A second ring sits behind the sealing ring of a compression joint and grips the 3.175 mm copper tube so that gas pressure can't blow it out. At 17.2 bar that force is 14 N, and the grip must hold four times as much. Measured from the sealing ring's flat rear face, a 90 degree conical recess opens forwards, 4.6 mm across at the face and narrowing to a 3.26 mm bore. The nut's flat floor lies 1.8 mm behind that face when finger tight, inside a 6.7 mm bore and with a 3.4 mm tube hole. The nut then moves 0.95 mm forwards, shared between the two rings. The tube may measure up to 3.25 mm. Supply 8,000 a year, for single use.

The ring turns the nut's push into an inward bite, so it has a thin nose to deform and a solid flange to take the thrust.

The nose is 3.8 mm across at its tip and tapers at 25 degrees to the axis. The recess is at 45 degrees, so the tip's edge meets it first, 0.4 mm deep, and is driven down on to the tube. With an overall length of 2.2 mm, the rear face then meets the nut's floor at 1.8 mm.

The flange is 5.8 mm across and 1 mm thick. It bears on the floor outside the 3.4 mm hole, over about 17 mm². Finger tight, 0.8 mm remains between the flange and the sealing ring, which leaves the nose room to move in.

A 3.26 mm bore slides over the largest tube. Brass C360 turns well at this size, and nose, flange and bore are cut in one chucking so that the bite is even all round.

The model, in CadQuery:

```python
"""Back ferrule, the gripping ring: nose tip on z = 0, z rising backwards to the nut.

Finger tight, the sealing ring's rear face lies at z = 0.4.
"""

from math import radians, tan
import cadquery as cq

FERRULE_D = 5.8
FERRULE_BORE = 3.26  # No. 30 reamer, for tube up to 3.25
NOSE_D = 3.8
BACK_L = 2.2
BACK_ANGLE = 25
FLANGE_L = 1
BACK_ROOT_D = NOSE_D + 2 * (BACK_L - FLANGE_L) * tan(radians(BACK_ANGLE))

result = (
    cq.Workplane("XZ")
    .moveTo(FERRULE_BORE / 2, 0)
    .lineTo(NOSE_D / 2, 0)
    .lineTo(BACK_ROOT_D / 2, BACK_L - FLANGE_L)
    .lineTo(FERRULE_D / 2, BACK_L - FLANGE_L)
    .lineTo(FERRULE_D / 2, BACK_L)
    .lineTo(FERRULE_BORE / 2, BACK_L)
    .close()
    .revolve(360, (0, 0, 0), (0, 1, 0))
)
```
